A hand knob locks the height of a router jig's guide. The user loosens it, moves the guide and tightens it again, often with dusty hands.

- It turns a standard M6 × 20 hexagon bolt, head 10 mm across flats and 4 mm high, and must never slip on it.
- The bolt passes a 1.6 mm nylon washer of 18 mm diameter, a 3.2 mm plate and a 0.5 mm gap, then needs at least 10 mm of thread in the sliding leg.
- Hand torque is 1.5 N·m, which pulls the bolt with about 1,250 N.
- At the lowest setting a foot lies 30 mm below the knob's axis.
- Unheated workshop, chips and damp.
- 10,000 a year.

I mould the knob in 30% glass-filled nylon directly over the bolt's head, so the hexagon itself carries the torque and there is nothing to work loose.

Under the head lie 3 mm of nylon. That leaves 20 − 3 − 5.3 = 11.7 mm of bolt for the leg. The head's underside has about 58 mm² of bearing, so 1,250 N presses on it with 21 MPa, which this nylon stands. Another 2.5 mm covers the head.

The grip is 41 mm across with five lobes, and clears the foot by 9.5 mm. A solid knob would sink and cool slowly, so it is a shell with 2.5 mm walls, hollow behind, and its hub is cored from the front too. The hub, about 17 mm across at its foot, bears on the washer, while the rim stays 1 mm back so that it can't touch first. One degree of draft on the lobes frees it from the mould.

The part in FreeCAD (millimetres):

```python
"""Knob."""

import math

import FreeCAD as App
import Part
from FreeCAD import Vector

DRAFT = 1
KNOB_D = 41
KNOB_HIGH = 24
KNOB_LOBES = 5
KNOB_WALL = 2.5
KNOB_RIM, SCALLOP_R, SCALLOP_DEEP, LOBE_R = 1, 11.5, 3.5, 5
KNOB_HUB = 18
KNOB_SEAT = 3
STUD_D = 6
STUD_LONG = 20
STUD_HEAD = 4


def edges_at(shape, z):
    return [e for e in shape.Edges if abs(e.BoundBox.ZMin - z) < 0.01 and abs(e.BoundBox.ZMax - z) < 0.01]


def make_hex_bolt(d, long, flats, head):
    shank = Part.makeCylinder(d / 2, long, Vector(0, 0, -long))
    shank = shank.makeChamfer(0.6, edges_at(shank, -long))
    r = flats / math.cos(math.pi / 6) / 2
    corners = [Vector(r * math.cos(i * math.pi / 3), r * math.sin(i * math.pi / 3), 0) for i in range(6)]
    hexagon = Part.Face(Part.makePolygon(corners + corners[:1]))
    return hexagon.extrude(Vector(0, 0, head)).fuse(shank)


def make_knob_stud():
    return make_hex_bolt(STUD_D, STUD_LONG, 10, STUD_HEAD)


def make_outline(inset, z):
    # centres of the scallops and of the lobe roundings, which any inset shares
    scallop_at = KNOB_D / 2 + SCALLOP_R - SCALLOP_DEEP
    round_at = KNOB_D / 2 - LOBE_R
    reach = SCALLOP_R + LOBE_R
    a = math.acos((round_at**2 + scallop_at**2 - reach**2) / (2 * round_at * scallop_at))
    b = math.degrees(math.asin(round_at * math.sin(a) / reach))
    a = math.degrees(a)
    pitch = 360 / KNOB_LOBES

    def arc(r, distance, angle, start, end):
        t = math.radians(angle)
        centre = Vector(distance * math.cos(t), distance * math.sin(t), z)
        return Part.makeCircle(r, centre, Vector(0, 0, 1), start, end)

    edges = []
    for i in range(KNOB_LOBES):
        t = i * pitch
        n = t + pitch
        edges += [
            arc(SCALLOP_R + inset, scallop_at, t, t + 180 - b, t + 180 + b),
            arc(LOBE_R - inset, round_at, t + a, t - b, t + a),
            arc(KNOB_D / 2 - inset, 0, 0, t + a, n - a),
            arc(LOBE_R - inset, round_at, n - a, n - a, n + b),
        ]
    return Part.Wire(edges)


def make_lobed_body(inset, high, top_r):
    bottom = make_outline(inset, KNOB_RIM)
    top = make_outline(inset + high * math.tan(math.radians(DRAFT)), KNOB_RIM + high)
    body = Part.makeLoft([bottom, top], True, True)
    return body.makeFillet(top_r, edges_at(body, KNOB_RIM + high))


high = KNOB_HIGH - KNOB_RIM
knob = make_lobed_body(0, high, KNOB_WALL + 1)
# hollow behind, the wall measured square to the drafted sides
hollow = make_lobed_body(KNOB_WALL / math.cos(math.radians(DRAFT)), high - KNOB_WALL, 1)

hub = Part.makeCone(KNOB_HUB / 2 - 0.4, KNOB_HUB / 2, KNOB_HIGH - KNOB_RIM)

floor, bore = KNOB_SEAT + STUD_HEAD + KNOB_WALL, KNOB_HUB / 2 - KNOB_WALL
recess = Part.makeCone(bore - 0.3, bore, KNOB_HIGH - floor, Vector(0, 0, floor))
recess = recess.makeFillet(1.5, edges_at(recess, floor))

result = (
    knob.cut(hollow)
    .fuse(hub)
    .cut(recess)
    .cut(make_knob_stud().translated(Vector(0, 0, KNOB_SEAT)))
    .removeSplitter()
)
Part.show(result)
```
